Something has to keep a hanging cable loom, 13 mm thick, out of the gears at the back of a camera head's neck.

The neck has two upright walls, each 6 mm thick, with 40 mm between them. Their rear edges lie in one plane, flat for the first 66 mm above the bridge they stand on. Measure from that plane, the neck's middle and the bridge's top. A gear wheel turns outside the left wall, 27.5 to 32.5 mm from the middle. Its axis is 96.5 mm up and 63 mm ahead of the plane, and its tip radius is 51.6 mm. The pinion that drives it is centred 66 mm up and 15 mm ahead.

The loom only brushes past, in a clean room. It must come off for access to the gears. We build two necks a year.

The loom pushes lightly and the wall edges already form a plane, so a flat plate across them is enough. It needs no bends: 2 mm sheet of 5052, cut by laser with its holes.

The place to protect is where pinion and wheel run together, about 70 mm up on the left. The plate is 64 mm wide, so it reaches 32 mm from the middle and covers all but the last 0.5 mm of the wheel's width. It starts 0.5 mm above the bridge, to stand clear of it, and is 88 mm high, which brings its top 22 mm above the pinion's centre.

Four 3.4 mm holes lie 23 mm each side of the middle, over the centre of each 6 mm wall. They are 18.5 and 44.5 mm above the bridge, well within the flat part of the edges. Four M3 screws from behind free it. The corners are rounded to 3 mm, so they don't chafe the loom.

CAD program (CadQuery, mm):

```python
"""Guard. Stands between the loom and the pitch gear, the brief's gear wheel, at the back of the neck.

The origin lies in the neck's middle, 51.5 mm below the bridge's top, at the height of the lean axis, on which the neck tips,
and 63.3 mm ahead of the plane of the walls' rear edges, straight below the pitch axis, which is the wheel's.
x points right, y to the rear and z up.
"""

import math
import cadquery as cq

NECK_LENGTH = 148  # lean axis to pitch axis
THICK = 9.5
PLATE = 6
CLEARANCE_OF = {2: 2.2, 2.5: 2.9, 3: 3.4, 4: 4.5, 5: 5.5}
MODULE = 0.6
PINION_TEETH = 20
SECTOR_TEETH = 170


def polar(radius, angle, centre=(0, 0)):
    return centre[0] + radius * math.cos(math.radians(angle)), centre[1] + radius * math.sin(math.radians(angle))


def pitch_radius(teeth):
    return MODULE * teeth / 2


def centre_distance(teeth):
    return pitch_radius(teeth) + pitch_radius(PINION_TEETH)


BRIDGE_UNDER = 42
BRIDGE_TOP = BRIDGE_UNDER + THICK
CHANNEL_HALF = 20
PITCH_MESH, MOTOR_BOSS_R = -32, 15  # the pinion lies so many degrees below the rear of the pitch axis
PITCH_MOTOR_AT = polar(centre_distance(SECTOR_TEETH), PITCH_MESH, (0, NECK_LENGTH))
WALL_HEEL = PITCH_MOTOR_AT[0] + MOTOR_BOSS_R
GUARD_SIZE = (64, 2, 88)
GUARD_SCREWS = [(s * (CHANNEL_HALF + PLATE / 2), z) for s in (-1, 1) for z in (70, 96)]


def front_plane(y):
    """Workplane across y: its axes are x and z, and it extrudes toward -y."""
    return cq.Workplane("XZ", origin=(0, y, 0))


width, thickness, height = GUARD_SIZE
screw_holes = (
    front_plane(WALL_HEEL + thickness)
    .pushPoints(GUARD_SCREWS)
    .circle(CLEARANCE_OF[3] / 2)
    .extrude(thickness)
)
guard = (
    front_plane(WALL_HEEL + thickness)
    .center(0, BRIDGE_TOP + 0.5 + height / 2)
    .rect(width, height)
    .extrude(thickness)
    .edges("|Y")
    .fillet(3)
    .cut(screw_holes)
)

result = guard
```
